This lever turns on a robot's shoulder axis and drives the forearm through a link. Datum: that axis and the middle plane; x to the link, z up, y to the drive.

- Reducer: face y 125, recess 110 × 6, twelve M16 and one 10 mm pin on circle 190; 7,800 N m.
- Bearing 80 × 125 × 22, y −80 to −102.
- Link at x 505: eye 60 wide, radius 53; pin seats 52, outer faces y ±70, four M6 on circle 82; 37 kN.
- Counterweight: joint y −34; M16 at x/z 604/−122, 652/−68, 715/−55; 10 mm pins at 600/−86, 684/−82.
- M10 buffers at x/y/z 228/30/5, facing up; 461/−30/−124, facing 42° from down towards the shoulder.
- Switches at y 88 and 100 read a rim of radius 118, absent −25° to 25°, 155° to 190° (x to z).
- Zero pin 8 mm, from the drive's side into the face y 67, at x/z 205/−6.
- Sealing cap 80 × 10 in the hub, y 120 to 130.

From radius 70 to 345, another arm passes at y −72. Yearly: 1,000.

A shape with a hub, a fork and a joint face, 1,000 times a year, is a casting. It is ductile iron, because the buffers bring shocks. It is cast on its side, with cores in hub and fork, and milled from both sides.

The body is 134 mm wide, which leaves 5 mm to the passing arm. Between hub and fork it is recessed from both sides to a web 26 thick with deep edges, which keeps the metal where bending needs it.

The fork's slot is 68 wide for the 60 mm eye. Its ears are 36 thick at the pin, so 37 kN presses with 18,500 / (52 × 36) = 9.9 MPa. The near ear ends behind the eye and leaves the joint plane free for the counterweight. That is bolted from the far side, with the heads sunk 24 mm.

The bearing's journal is 79.96 and cored to 44. The hub's rim is cut away where the switches must open.

The part in build123d (millimetres):

```python
"""Crank."""

import math
from functools import cache
from typing import NamedTuple
from build123d import *

CRANK_LENGTH = 505
U_RANGE = (-30, 115)
CORNER = 25  # the parallelogram's sharpest corner, folded either way
SWITCHED = 0.5
DRAFT = 1.5  # on all sand castings
STOCK = 3  # on their machined faces
SLIP = 0.04
TIGHT = 0.02
WIDE_SLIP = 0.05  # off the large spigots
FLOAT = 1  # behind a bearing whose shaft a reducer locates
PITCH = {3: 0.5, 4: 0.7, 5: 0.8, 6: 1, 8: 1.25, 10: 1.5, 12: 1.75, 16: 2}
CLEARANCE = {3: 3.4, 4: 4.5, 5: 5.5, 6: 6.6, 8: 9, 10: 11, 12: 13.5, 16: 17.5}
COUNTERBORE = {4: 8, 5: 10, 6: 11, 8: 15, 10: 18, 12: 20, 16: 26}
SCREW_HEAD = {3: (5.5, 2.5), 4: (7, 3), 5: (8.5, 4), 6: (10, 5), 8: (13, 6), 10: (16, 8), 12: (18, 10), 16: (24, 14)}  # ISO 4762: head, key
TOOLING = 8  # holes by which a casting is screwed to its fixture
PIN = (10, 20)  # diameter and length of the dowels that place the reducer and the counterweight
PIN_LAND, PIN_WAIST = 1.8, 8  # far from a large pilot they are diamond pins, which bear only round the axis
ZERO_D = 8  # at the lever's zero a pin goes through a reamed hole in the housing beside it into one here
X, Y, Z = Vector(1, 0, 0), Vector(0, 1, 0), Vector(0, 0, 1)
SIDES = (-1, 1)  # near, far


def facing(way, x=0.0, y=0.0, z=0.0):
    """The plane through a point that looks along an axis."""
    return Plane((x, y, z), x_dir=Y if abs(way.X) > 0.5 else X, z_dir=way)


def flipped(plane):
    return Plane(plane.origin, x_dir=plane.x_dir, z_dir=-plane.z_dir)


def polar(r, angle):
    return r * math.cos(math.radians(angle)), r * math.sin(math.radians(angle))


def circle_of(d, count, first=None):
    """Evenly spaced spots; they straddle the x axis unless the first angle is given."""
    return [polar(d / 2, (180 / count if first is None else first) + 360 * k / count) for k in range(count)]


def rect(x0, x1, y0, y1, r):
    return [(x0 + r, y0 + r, r), (x1 - r, y0 + r, r), (x1 - r, y1 - r, r), (x0 + r, y1 - r, r)]


def tangents(circles):
    """Start, end and heading of the straight from each circle (x, y, r) to the next, counter-clockwise; r < 0 is a hollow."""
    lines = []
    for (x0, y0, r0), (x1, y1, r1) in zip(circles, circles[1:] + circles[:1]):
        heading = math.atan2(y1 - y0, x1 - x0) + math.asin((r0 - r1) / math.hypot(x1 - x0, y1 - y0))
        out = Vector(math.sin(heading), -math.cos(heading))
        lines.append((Vector(x0, y0) + out * r0, Vector(x1, y1) + out * r1, heading))
    return lines


def contour(circles):
    """The face inside a belt laid round the circles."""
    if len(circles) == 1:
        x, y, r = circles[0]
        return Face(Wire.make_circle(r, Plane((x, y, 0))))
    lines, edges = tangents(circles), []
    for (x, y, r), (_, arrive, before), (leave, end, after) in zip(circles, lines[-1:] + lines, lines):
        middle = before + ((after - before) % math.tau if r > 0 else -((before - after) % math.tau)) / 2
        edges += [Edge.make_three_point_arc(arrive, (x + r * math.sin(middle), y - r * math.cos(middle)), leave), Edge.make_line(leave, end)]
    return Face(Wire(edges))


def prism(circles, z0, z1, plane=Plane.XY):
    return Solid.extrude(plane.offset(z0) * contour(circles), plane.z_dir * (z1 - z0))


def block(circles, z0, z1, edge=0, plane=Plane.XY):
    """A drafted extrusion, widest at z0, its far edge rounded."""
    solid = Solid.extrude_taper(contour(circles), Z * abs(z1 - z0), DRAFT)
    if edge:
        solid = solid.fillet(edge, solid.faces().sort_by(Axis.Z)[-1].edges())
    return plane.offset(z0) * (solid if z1 > z0 else solid.mirror(Plane.XY))


def slab(circles, y0, y1, edge=0):
    """The same from an outline in x and z, drawn along y."""
    return block(circles, -y0, -y1, edge, Plane.XZ)


def both(circles, half, edge=0):
    """A slab to each side of the parting plane y = 0."""
    return slab(circles, 0, half, edge).fuse(slab(circles, 0, -half, edge))


def across(circles, y0, y1):
    """The same without draft, as a core leaves it."""
    return prism(circles, -y1, -y0, Plane.XZ)


def flank(circles, k, share, y):
    """The plane on a slab's drafted side, on the straight that leaves circle k."""
    start, end, heading = tangents(circles)[k]
    out, at, lean = Vector(math.sin(heading), 0, -math.cos(heading)), start + (end - start) * share, math.tan(math.radians(DRAFT))
    return Plane(Vector(at.X, y, at.Y) - out * abs(y) * lean, x_dir=out.cross(Y), z_dir=out + Y * (math.copysign(lean, y) if y else 0))


def revolved(points, plane=Plane.XY):
    """A solid from its half section (r, z)."""
    points = [p for p, q in zip(points, points[1:] + points[:1]) if math.dist(p, q) > 1e-6]
    return plane * Solid.revolve(Face(Wire.make_polygon([(r, 0, z) for r, z in points])), 360, Axis.Z)


class Round(NamedTuple):
    """A turned shape: from z = start, steps (diameter, up to z) outside and inside; every outer corner has a lead-in."""

    start: float
    outside: list
    inside: list = ()
    edge: float = 0.5

    def line(self, steps, way):
        points, z0 = [], self.start
        for k, (d, z1) in enumerate(steps):
            drops = [way * (d - steps[j][0]) / 2 if 0 <= j < len(steps) else self.edge for j in (k - 1, k + 1)]
            c0, c1 = (min(max(drop, 0), self.edge) if d else 0 for drop in drops)
            points += [(d / 2 - way * c0, z0), (d / 2, z0 + c0), (d / 2, z1 - c1), (d / 2 - way * c1, z1)]
            z0 = z1
        return points

    @property
    def end(self):
        return self.outside[-1][1]

    def section(self):
        return self.line(self.outside, 1) + self.line(self.inside or [(0, self.end)], -1)[::-1]

    def solid(self, plane=Plane.XY):
        return revolved(self.section(), plane)


class Bore(NamedTuple):
    """A round seat or, with no depth, a face; metal is cleared from `over` above the plane, and `island` is left as a spigot."""

    name: str
    plane: Plane
    d: float
    depth: float = 0
    over: float = 6
    lead: float = 0
    island: float = 0

    def solids(self):
        r, inner = self.d / 2, self.island / 2
        mouth = [(r, -self.lead), (r + self.lead, 0), (r + self.lead, 0.01), (r, 0.01)] if self.lead else []
        if self.island and self.lead:
            return [revolved([(inner, -self.depth), (r, -self.depth), (r, self.over), (inner - self.lead, self.over), (inner - self.lead, 0), (inner, -self.lead)], self.plane)]
        return [revolved([(inner, -self.depth), (r, -self.depth), *mouth, (r, self.over), (inner, self.over)], self.plane)]


class Pocket(NamedTuple):
    """A face or recess inside a contour."""

    name: str
    plane: Plane
    circles: list
    depth: float = 0
    over: float = 6

    def solids(self):
        return [prism(self.circles, -self.depth, self.over, self.plane)]


class Holes(NamedTuple):
    """Drilled holes, of full size to `depth`; tapped at that size to `thread`; kind: drill, flat (bottomed) or ream."""

    name: str
    plane: Plane
    spots: list
    d: float
    depth: float
    over: float = 0
    thread: float = 0
    kind: str = "drill"
    fine: float = 0

    @property
    def pitch(self):
        return self.fine or PITCH[self.d]

    @property
    def drill(self):
        return round(self.d - self.pitch + 0.01, 1) if self.thread else round(self.d - 0.2, 1) if self.kind == "ream" else self.d

    @property
    def sized(self):
        """How deep the tap or the reamer goes."""
        return self.depth - 0.5 if self.kind == "ream" else self.thread

    def solids(self):
        r, top = self.drill / 2, self.over + 0.5
        point = 0 if self.kind == "flat" else r / math.tan(math.radians(59))
        step = [(r, -self.sized), (self.d / 2, -self.sized)] if self.sized else []
        hole = revolved([(0, -self.depth - point), (r, -self.depth), *step, (self.d / 2, top), (0, top)])
        return [self.plane * Pos(x, y) * hole for x, y in self.spots]

    def threads(self):
        ends = [[tuple(self.plane.from_local_coords((x, y, z))) for z in (0, -self.thread)] for x, y in self.spots]
        return [{"male": False, "d": self.d, "pitch": self.pitch, "from": a, "to": b} for a, b in ends]


def tapped(name, plane, spots, m, thread, fine=0):
    return Holes(name, plane, spots, m, thread + math.ceil(2 * (fine or PITCH[m])), thread=thread, fine=fine)


class Screws(NamedTuple):
    """A set of cap screws. Its plane lies on the tapped piece and looks toward the heads, `grip` away."""

    m: int
    length: int
    grip: float
    spots: list

    def taps(self, name, plane, through=0):
        return tapped(name, plane, self.spots, self.m, math.ceil(max(self.length - self.grip, through) + 2 * PITCH[self.m]))

    def holes(self, name, plane, sunk=0, thick=None):
        seat = plane.offset(self.grip)
        seats = [Holes(name + " seats", seat, self.spots, COUNTERBORE[self.m], 0, sunk, kind="flat")] if sunk else []
        return [*seats, Holes(name, seat, self.spots, CLEARANCE[self.m], (thick or self.grip) + 1)]

    def placed(self, *places):
        return [place * Pos(x, y, self.grip) * make_cap_screw(self.m, self.length) for place in places for x, y in self.spots]

    @property
    def bought(self):
        return f"ISO4762 M{self.m}x{self.length}"


class Pins(NamedTuple):
    """The dowels of a flange. Their plane lies on the piece that they are pressed into and looks toward its mate."""

    spots: list
    diamond: bool = False

    def seats(self, plane):
        return Holes("dowel seats", plane, self.spots, PIN[0] - TIGHT, PIN[1] / 2 + 1, kind="ream")

    def holes(self, plane):
        return Holes("dowel holes", flipped(plane), [(x, -y) for x, y in self.spots], PIN[0] + WIDE_SLIP, PIN[1] / 2 + 2, kind="ream")

    def placed(self, *places):
        pin = make_diamond_pin() if self.diamond else make_dowel(PIN)
        return [place * Pos(x, y, -PIN[1] / 2) * Rot(0, 0, math.degrees(math.atan2(y, x))) * pin for place in places for x, y in self.spots]


class Buffer(NamedTuple):
    d: float
    height: float
    m: int
    stud: float


class Reducer(NamedTuple):
    """A two-stage cycloidal unit. z = 0 is the carrier's output face; the input comes from +z."""

    ratio: float
    case: Round
    carrier: Round
    input: Round
    case_screws: Screws
    carrier_screws: Screws
    pin_angle: float = 0
    diamond: bool = False

    @property
    def faces(self):
        """Front and back of the case's flange."""
        return self.case.outside[0][1], self.case.outside[1][1]

    @property
    def pin(self):
        """The dowel between two of the carrier's screws."""
        return Pins([polar(math.hypot(*self.carrier_screws.spots[0]), self.pin_angle)], self.diamond)


MAIN_REDUCER = Reducer(141, Round(12, [(284, 65), (325, 95), (284, 125)], [(245.1, 30), (262.1, 105), (245.1, 125)]),
                       Round(0, [(245, 30.05), (262, 104.95), (245, 123)], [(110, 6), (50.1, 20), (64.1, 45), (50.1, 123)]),
                       Round(10, [(50, 20.05), (64, 44.95), (50, 136.5)], [(0, 85), (32, 136.5)]),
                       Screws(12, 90, 67, circle_of(304, 12)), Screws(16, 110, 85, circle_of(190, 12)), diamond=True)
SHOULDER_BEARING = (80, 125, 22)
END_CAP = (80, 10)
BUFFER = Buffer(50, 30, 10, 16)
SWITCH_GAP = 4
SWITCH_RANGE = 8
U_ZERO = (205, -6)
HUB_FACE = 125
HUB_RIMS, NOTCH_R, NOTCH_DEPTH = (165, 118), 16, 9  # of lower arm and crank, where the switches look at them
SWITCH_ANGLE = -55


class Pivot(NamedTuple):
    """A flanged pin through a fork, with two tapered roller bearings in the eye between its ears."""

    bearing: tuple
    seal: tuple
    inner: float  # from the middle to the bearings
    eye: float  # to the eye's faces
    ear: float  # to the ears' outer faces
    flange: tuple  # diameter, height
    nut: tuple  # pitch, outside, height
    screws: Screws

    @property
    def outer(self):
        return self.inner + self.bearing[2]


LINK_PIVOT = Pivot((40, 68, 19), (52, 68, 7), 3, 30, 70, (100, 15), (1.5, 58, 9), Screws(6, 20, 8, circle_of(82, 4)))
ARM_HUB_IN = 80
CRANK_HUB_R, CRANK_NECK_R, CRANK_EYE_R, CRANK_HALF, FORK_SLOT = 120, 64, 58, 67, 34
CRANK_OUTLINE = [(70, -42, 48), (410, -120, -30), (505, -135, 22), (565, -135, 35), (715, -55, 25), (765, 112, 25), (605, 80, 28), (545, 85, -22), (CRANK_LENGTH, 0, CRANK_EYE_R), (400, 46, -40)]
CRANK_SLOT = [(365, -30, 25), (525, -72, 25), (860, 75, 20), (860, 200, 20), (365, 200, 25)]
CRANK_RECESSES = [rect(x, 320, -68, -16, 14) for x in (70, 140)]  # near, far
CRANK_STEP = [(572, -200, 5), (860, -200, 5), (860, 200, 5), (490, 200, 5), (490, 66, 5), (CRANK_LENGTH, 0, -CRANK_EYE_R)]
CRANK_BUFFERS = [flank(CRANK_OUTLINE, 1, 0.5, -30), flank(CRANK_OUTLINE, 9, 0.52, 30)]
CRANK_TOOLING = [[(170, -42), (290, -42)], [(630, 60), (735, 75)]]  # in the web, in the far ear
WEIGHT_PAD = [(583, -160, 11), (760, -80, 11), (760, 15, 11), (583, -65, 11)]
WEIGHT_SCREWS, WEIGHT_PINS = Screws(16, 100, 77, [(604, 122), (652, 68), (715, 55)]), Pins([(600, 86), (684, 82)])  # from the far side, through the fork's floor


def buffer_tap(plane, through=0, buffer=BUFFER):
    return tapped("buffer thread", plane, [(0, 0)], buffer.m, max(through, buffer.stud) + 4)


def zero_hole(plane, depth=10):
    return Holes("zero hole", plane, [(0, 0)], ZERO_D, depth, kind="ream")


def notches(rim, gaps, y0, y1):
    """A hub's rim is cut away between these angles, so that a switch opens just inside them and stays open through the whole overrun."""
    seen = NOTCH_R - 0.6 * abs(y1 - y0) * math.tan(math.radians(DRAFT))
    edge = math.degrees(math.sqrt(seen ** 2 - (NOTCH_R - NOTCH_DEPTH + SWITCH_RANGE - SWITCH_GAP) ** 2) / rim) + SWITCHED
    ends = [[(*polar(rim + NOTCH_R - NOTCH_DEPTH, angle), NOTCH_R) for angle in (start + edge, end - edge)] for start, end in gaps]
    return [slab(circles, y0, y1) for circles in ends]


def tooling(plane, spots, through, sunk=0):
    """Holes for the fixture's screws; where their heads would be in a cutter's way, they are sunk."""
    seats = [Holes("fixture hole seats", plane, spots, 18, sunk, STOCK)] if sunk else []
    return [Holes("fixture holes", plane, spots, TOOLING, through + 2, STOCK), *seats]


def fork_cuts(pivot, x, z, pad):
    """Faces, bores and threads of a fork's two ears."""
    faces = [facing(Y * side, x, side * pivot.ear, z) for side in SIDES]
    return [cut for face in faces for cut in (Bore("ear face", face, pad), Bore("ear bore", face, pivot.seal[0], pivot.ear - pivot.eye, 0.5, 1), pivot.screws.taps("cap threads", face))]


def hub_cuts(side, d):
    """Where a main reducer's carrier is bolted on; a cap in the pilot closes its grease room."""
    face, pilot = facing(Y * side, y=side * HUB_FACE), MAIN_REDUCER.carrier.inside[0][0] - WIDE_SLIP
    return [Bore("pilot's end", face.offset(5), d), Bore("carrier face and pilot", face.offset(5), d, 5, 0.5, 1, pilot), MAIN_REDUCER.carrier_screws.taps("carrier threads", face),
            MAIN_REDUCER.pin.seats(face), Bore("cap's seat", face.offset(5), END_CAP[0], END_CAP[1], 0.5, 1)]


def turned(shape, *cuts):
    with BuildPart() as part:
        with BuildSketch(Plane.XZ):
            add(Face(Wire.make_polygon(list(dict.fromkeys(shape.section())))))
        revolve(axis=Axis.Z)
        for cut in cuts:
            add(cut if isinstance(cut, Solid) else cut.solids(), mode=Mode.SUBTRACT)
    return part.part


CRANK_GAPS = [(SWITCH_ANGLE - U_RANGE[0], CORNER), (180 - CORNER, 360 + SWITCH_ANGLE - U_RANGE[1])]


def crank_outside():
    with BuildPart() as part:
        add(both(CRANK_OUTLINE, CRANK_HALF, 6))
        add(slab([(0, 0, CRANK_HUB_R)], 0, HUB_FACE + 5 + STOCK))
        add(slab([(0, 0, CRANK_NECK_R)], 0, -ARM_HUB_IN + 6, 4))
        add(slab([(0, 0, 47)], -60, -ARM_HUB_IN - SHOULDER_BEARING[2] - STOCK))
        add(both([(CRANK_LENGTH, 0, 53)], LINK_PIVOT.ear + STOCK))
        add(slab(CRANK_STEP, -CRANK_HALF - 1, -FORK_SLOT - STOCK, 3), mode=Mode.SUBTRACT)
        add(notches(HUB_RIMS[1], CRANK_GAPS, HUB_FACE + 10, CRANK_HALF + 2), mode=Mode.SUBTRACT)
        add(slab([(0, 0, CRANK_HUB_R - NOTCH_DEPTH + 1)], 0, HUB_FACE + 5 + STOCK))
        for side, recess in zip(SIDES, CRANK_RECESSES):
            add(slab(recess, side * (CRANK_HALF + 1), side * 13, 8), mode=Mode.SUBTRACT)
    return part.part


def crank_rooms():
    core = END_CAP[0] / 2 - STOCK
    hub = revolved([(0, -120), (22, -120), (22, -52), (core, -40), (core, 26), (74, 26), (86, 38), (86, 74), (74, 86), (core, 86), (core, 150), (0, 150)], facing(Y))
    open_side = across(CRANK_SLOT, -FORK_SLOT - 3 * STOCK, 0) & across(CRANK_STEP, -CRANK_HALF, 1)
    return [hub, across(CRANK_SLOT, -FORK_SLOT, FORK_SLOT), open_side, across([(CRANK_LENGTH, 0, LINK_PIVOT.seal[0] / 2 - STOCK)], -90, 90)]


JOURNAL_END, WEIGHT_SEAT = facing(-Y, y=-ARM_HUB_IN - SHOULDER_BEARING[2]), facing(-Y, y=-FORK_SLOT)
WEIGHT_FACE = flipped(WEIGHT_SEAT)
CRANK_TOOLING_CUTS = tooling(facing(-Y, y=-13), CRANK_TOOLING[0], 26) + tooling(facing(-Y, y=FORK_SLOT), CRANK_TOOLING[1], CRANK_HALF - FORK_SLOT)
CRANK_CUTS = [
    *hub_cuts(1, 250),
    Bore("journal's end", JOURNAL_END, 104),
    Bore("support bearing's journal", JOURNAL_END, 124, SHOULDER_BEARING[2] + FLOAT, 0.5, 1, SHOULDER_BEARING[0] - SLIP),
    *fork_cuts(LINK_PIVOT, CRANK_LENGTH, 0, 112),
    Pocket("counterweight face", WEIGHT_SEAT, WEIGHT_PAD),
    *WEIGHT_SCREWS.holes("counterweight screws", WEIGHT_FACE, CRANK_HALF + FORK_SLOT - WEIGHT_SCREWS.grip),
    WEIGHT_PINS.holes(WEIGHT_FACE),
    *map(buffer_tap, CRANK_BUFFERS),
    zero_hole(facing(Y, U_ZERO[0], CRANK_HALF, U_ZERO[1])),
]


@cache
def make_cap_screw(m, length):
    head, key = SCREW_HEAD[m]
    tip = min(0.12 * m, 0.6)
    with BuildPart() as part:
        add(revolved([(0, -length), (m / 2 - tip, -length), (m / 2, tip - length), (m / 2, 0), (head / 2, 0), (head / 2, 0.9 * m), (head / 2 - 0.09 * m, m), (0, m)]))
        with BuildSketch(Plane.XY.offset(m)):
            RegularPolygon(key / 2, 6, major_radius=False)
        extrude(amount=-0.55 * m, mode=Mode.SUBTRACT)
    return part.part


@cache
def make_dowel(size):
    return turned(Round(0, [size], edge=0.8))


@cache
def make_diamond_pin():
    """Its upper half is relieved along x."""
    (d, length), waist = PIN, PIN_WAIST / 2
    tip = waist * math.sqrt(d ** 2 - PIN_LAND ** 2) / (PIN_WAIST - PIN_LAND)
    with BuildPart() as part:
        add(make_dowel(PIN))
        with BuildSketch(Plane.XY.offset(length / 2)):
            Circle(d)
            Polygon((waist, 0), (0, tip), (-waist, 0), (0, -tip), mode=Mode.SUBTRACT)
        extrude(amount=length, mode=Mode.SUBTRACT)
    return part.part


outside = crank_outside()
rooms = crank_rooms()
cuts = CRANK_TOOLING_CUTS + CRANK_CUTS
ribs = ()

with BuildPart() as part:
    add(outside)
    for room in rooms:
        add(room, mode=Mode.SUBTRACT)
    for rib in ribs:
        add(rib)
    for cut in cuts:
        add(cut.solids(), mode=Mode.SUBTRACT)

result = part.part
```
